- Inside a metal evaporation cell, this part keeps the radiation of a wire heater at about 1,200 °C off the steel base below. Two of them stand on one another in each cell.
- Heights count from the base's floor, on the cell's axis. An insulating disc, 27 mm across, covers the floor up to 4 mm; the lower shield stands on it.
- A thin tube with a bore of 27.2 mm surrounds the stack up to 50 mm.
- Four pins, 2 mm thick, rise through the stack to 48 mm. They stand 90° apart on a 14 mm circle and must not be touched: two carry the heater's current at 30 V.
- The heater's lowest loops hang at 46 mm and must stay clear.
- High vacuum, 5e-8 mbar during growth. Nothing may evaporate toward the wafer.
- 20 a year.

In vacuum the base is heated mainly by radiation. Two loose sheets with surfaces like their surroundings' cut it to about 1/(2 + 1), a third.

I use 0.3 mm tantalum, which melts near 3,000 °C and hardly evaporates at the heater's 1,200 °C. It is laser-cut, and two legs are folded down from the same sheet, so there is no joint to fail in the heat.

The disc is 26.8 mm across, 0.2 mm clear of the tube all round. Two sides are trimmed where the legs fold. Each leg is only 8 mm wide, so little heat runs down it.

Each shield is 15 mm high. On the 4 mm disc, two end at 34 mm, 12 mm below the heater. The upper one stands turned by 90°: the pins' square pattern still fits, and its legs, which reach 13.2 mm from the axis, land on the untrimmed part of the lower disc, which reaches 13.4 mm.

Holes of 4 mm leave 1 mm round each pin. That alone is not enough: nothing keeps the loose shields from turning, and a turn of about 8° brings the holes' edges onto bare pins and shorts the heater. So a loose alumina tube goes over each pin, 2.2 mm in bore, 3.2 mm outside and 36 mm long; it stands on the insulating disc and ends at 40 mm, 6 mm above the upper shield and 6 mm below the heater. The holes leave 0.4 mm round the tubes, and a shield that turns meets only alumina, which hardly evaporates here either. Four tubes are supplied with each pair of shields, 40 a year, and are slipped over the pins before the shields go in. The program builds the tube as a piece of its own, beside the shield.

The part in build123d (millimetres):

```python
"""Cell floor shield. Two of them stand crosswise on their legs, between heater and base.
z = 0 lies at the feet: 4 mm above the base's floor for the lower one, 19 mm for the upper one.
The alumina tube that insulates a pin from both is a piece of its own, pin_tube."""

from math import cos, radians, sin
from build123d import *

SHIELD_T = 0.3
BASE, CUT = (Align.CENTER, Align.CENTER, Align.MIN), Mode.SUBTRACT


def polar(r, angle):
    return r * cos(radians(angle)), r * sin(radians(angle))


def circle(d, count, start=0):
    return [polar(d / 2, start + 360 * k / count) for k in range(count)]


def disc(d, z0, z1, *at, mode=Mode.ADD):
    with Locations(*[(x, y, z0) for x, y in at or [(0, 0)]]):
        Cylinder(d / 2, z1 - z0, align=BASE, mode=mode)


def bore(d, z0, z1, *at):
    disc(d, z0, z1, *at, mode=CUT)


def block(x0, x1, y0, y1, z0, z1, mode=Mode.ADD):
    with Locations((x0, y0, z0)):
        Box(x1 - x0, y1 - y0, z1 - z0, align=Align.MIN, mode=mode)


def folded(thick, width, *corners):
    """A strip along x whose middle follows (y, z) corners; the inner radius is one thickness."""
    with BuildLine() as path:
        FilletPolyline(*[(0, y, z) for y, z in corners], radius=1.5 * thick)
    with BuildSketch(Plane((0, *corners[0]), (1, 0, 0), Vector(0, *corners[1]) - Vector(0, *corners[0]))) as section:
        Rectangle(width, thick)
    sweep(section.sketch, path.wire())


CELL_PINS = circle(14, 4, 45)
PIN_TUBE_D, PIN_TUBE_BORE, PIN_TUBE_L = 3.2, 2.2, 36
CAGE_D = 27
FLOOR_SHIELD_H = 15
FLOOR_SHIELD_LEG = 12.4
FLOOR_SHIELD_FOLD = [(side * FLOOR_SHIELD_LEG, z) for side, z in ((-1, 0), (-1, FLOOR_SHIELD_H - SHIELD_T / 2), (1, FLOOR_SHIELD_H - SHIELD_T / 2), (1, 0))]

flat = FLOOR_SHIELD_LEG - 1
with BuildPart() as shield:
    disc(CAGE_D - 0.2, FLOOR_SHIELD_H - SHIELD_T, FLOOR_SHIELD_H)
    block(-CAGE_D, CAGE_D, -flat, flat, 0, FLOOR_SHIELD_H, Mode.INTERSECT)
    folded(SHIELD_T, 8, *FLOOR_SHIELD_FOLD)
    bore(4, 0, FLOOR_SHIELD_H, *CELL_PINS)  # 0.4 clear of the tubes

with BuildPart() as pin_tube:  # four to a cell, one loose over each pin
    disc(PIN_TUBE_D, 0, PIN_TUBE_L)
    bore(PIN_TUBE_BORE, 0, PIN_TUBE_L)

result = shield.part
```
